The torch cable, 23 mm thick, and the wrist motors' cables enter the robot's forearm from behind, through a standing tube. We need the piece that holds the tube's rear end and leads the cables in.

Datum: the outer face of the rear cover, on the roll axis; depths count inward.

- Cover: a flat round face 120 mm across, with a 60 mm bore, 5 mm deep, and four M4 threads on a 104 mm circle.
- Tube: 53 mm outside, 50 mm inside, its end at 6 mm depth. It must not turn or slide.
- From 7.8 mm depth a hollow shaft of 68 mm bore spins round the tube at up to 2,750 rpm.

The cables twist by 155° each way and bend over the entry all day, with up to 50 N. Spatter and dust reach it. 300 a year.

Everything here is round and shares one axis, so the bush is turned from hollow bar. Aluminium 6061-T6 is light and takes paint.

A rim, 118 mm across and 4 mm thick, sits on the cover with four screws. The 59.9 mm spigot centres in the 60 mm bore and goes on to 14 mm depth. There it lies inside the spinning shaft with 4 mm of air all round.

The tube is bonded into a 53.15 mm seat, 8 mm long. Its end meets a shoulder at 6 mm depth, where the bush's bore becomes 50 mm, the same as the tube's. The shoulder's edge is broken by 0.4 mm, which leaves a small groove there and bares the tube's inner edge. That edge must be deburred before the tube is bonded in, so that it doesn't scrape the cables.

The mouth is what the cables wear on. It is rounded by 9 mm, almost the whole length of that bore, and opens from 50 to 68 mm.

The model, in FreeCAD:

```python
"""Guide bush. z = 0 is the cover's outer face and z points outward, so depths into the cover are negative."""

import math
import FreeCAD as App
import Part
from FreeCAD import Vector


def polar(r, angle):
    return r * math.cos(math.radians(angle)), r * math.sin(math.radians(angle))


def circle(d, count, start=0):
    return [polar(d / 2, start + 360 * k / count) for k in range(count)]


EDGE = 0.4
CLEAR = {3: 3.4, 4: 4.5, 5: 5.5, 6: 6.6, 8: 9, 10: 11, 12: 13.5, 14: 15.5, 16: 18}
HOLLOW = 50

GUIDE_TAPS = circle(104, 4, 45)


def stepped(start, *steps, inside=False):
    """Corners of a stepped diameter: (diameter, to) from the start upward, with every edge broken."""
    corners, sign = [], -1 if inside else 1
    for k, (d, to) in enumerate(steps):
        r, before, after = d / 2, steps[k - 1][0] if k else None, steps[k + 1][0] if k + 1 < len(steps) else None
        corners += [(r - sign * EDGE, start), (r, start + EDGE)] if before is None or sign * (d - before) > 3 * EDGE else [(r, start)]
        corners += [(r, to - EDGE), (r - sign * EDGE, to)] if after is None or sign * (d - after) > 3 * EDGE else [(r, to)]
        start = to
    return corners


def section(start, outside, inside):
    """A turned piece's outside and bore."""
    return stepped(start, *outside), stepped(start, *inside, inside=True)


BUSH_RIM = 4
BUSH_FLARE = 9
BUSH_SEAT = -6
J4_TUBE = 53
BUSH_SHAPE = section(BUSH_SEAT - 8, [(59.9, 0), (118, BUSH_RIM)], [(J4_TUBE + 0.15, BUSH_SEAT), (HOLLOW, BUSH_RIM)])

outside, inside = BUSH_SHAPE

# The flare rounds the bore into the rim's top face
flare_x = HOLLOW / 2 + BUSH_FLARE
flare_z = BUSH_RIM - BUSH_FLARE
flare_start = Vector(HOLLOW / 2, 0, flare_z)
flare_end = Vector(flare_x, 0, BUSH_RIM)
dx, dz = polar(BUSH_FLARE, 135)
flare = Part.Arc(flare_start, Vector(flare_x + dx, 0, flare_z + dz), flare_end).toShape()

corners = [Vector(r, 0, z) for r, z in outside[::-1] + inside[:-2]]
outline = Part.makePolygon([flare_end] + corners + [flare_start])
profile = Part.Face(Part.Wire(outline.Edges + [flare]))
bush = profile.revolve(Vector(0, 0, 0), Vector(0, 0, 1), 360)

# Clearance holes through the rim
holes = [Part.makeCylinder(CLEAR[4] / 2, BUSH_RIM + 2, Vector(x, y, -1)) for x, y in GUIDE_TAPS]

result = bush.cut(holes)
Part.show(result)
```
